- Short cross piece in the frame of a chain guard. It joins the inner row of posts, which is fixed to the machine, to the outer frame.
- Gap to bridge: 104 mm between facing sides.
- The posts and the outer rail are 32 mm square tubes. The upper ties lie level with the rail, and wire mesh is laid across both and tacked down.
- Load: someone leaning on the outer rail with 500 N. The rail's middle is 120 mm from the tie's inner end.
- Workshop air, some chain oil.
- Needed: 140 a year.

The mesh has to lie flat on tie and rail, so the tie takes the rail's height of 32 mm. Square tube also gives four straight edges to weld at each end.

Leaning on the rail bends the tie most at its inner end: 500 N × 120 mm = 60 N m. A 2 mm wall, with the tube's rounded corners, gives a section modulus of 2,160 mm³, hence 28 MPa, and leaves enough metal for welding without burning through.

It is S235 tube, sawn square to 104 mm. No holes or end shaping are needed, because both neighbours offer flat faces. Painting follows once the frame is welded.

CAD program (CadQuery, mm):

```python
"""Guard tie."""

import cadquery as cq

TUBE = 32
TUBE_WALL = 2
GUARD_X = (421, 557)

length = GUARD_X[1] - GUARD_X[0] - TUBE
bore = TUBE - 2 * TUBE_WALL

tie = (
    cq.Workplane("XY")
    .box(length, TUBE, TUBE)
    .edges("|X")
    .fillet(1.5 * TUBE_WALL)
    .cut(cq.Workplane("XY").box(length, bore, bore).edges("|X").fillet(0.5 * TUBE_WALL))
)

result = tie
```
